On top of a toy engine's pine boiler sits a small steam dome. It is decoration, but small enough to choke on, so it has to stay there.

- Its place is a vertical hole, 5 mm across and 8 mm deep, with a flat floor.
- The chimney stands 17.5 mm ahead of the hole's centre and the cab's wall 15 mm behind it.
- It must withstand 90 N in any direction. The pine bears 4 to 5 MPa across its grain.
- Children of 18 months and over will suck it.
- We need 20,000 a year.

Holding on matters more here than looks. The dome is a beech peg of one diameter, 4.9 mm, turned from rod and parted off. It is 12.5 mm long: 8 mm fills the hole and 4.5 mm shows.

The 0.1 mm difference from the hole leaves room for glue, and a 0.5 mm chamfer leads the foot in. That leaves 7.5 mm of glued length, so an upward pull of 90 N loads the glue at 90 / (π x 4.9 x 7.5) = 0.8 MPa. A sideways pull at the tip is the weak case: the hole's wall alone would see 90/(4.9 x 7.5) + 6 x 90 x 8.25/(4.9 x 7.5²) = 19 MPa. The glue has to take most of that, and samples must prove it.

The tip has a 2.4 mm radius, almost a half ball. Only about 2 mm of straight side is left to grip, and no edge meets the mouth. The visible end is painted and the foot stays bare.

The part in FreeCAD (millimetres):

```python
"""Dome."""

import FreeCAD as App
import Part
from FreeCAD import Vector

GLUE_GAP = 0.1  # a glued stem is this much thinner than its named size, which is its hole's
LEAD_IN = 0.5  # chamfer where a turned piece enters its hole
DOME_D = 5
DOME_H = 4.5
DOME_TIP_R = 2.4
DOME_SOCKET = 8
hole_d = DOME_D
length = DOME_SOCKET + DOME_H
tip_r = DOME_TIP_R

result = Part.makeCylinder((hole_d - GLUE_GAP) / 2, length)

top_edges = [e for e in result.Edges if e.CenterOfMass.z > length - 0.01]
result = result.makeFillet(tip_r, top_edges)

bottom_edges = [e for e in result.Edges if e.CenterOfMass.z < 0.01]
result = result.makeChamfer(LEAD_IN, bottom_edges)

Part.show(result)
```
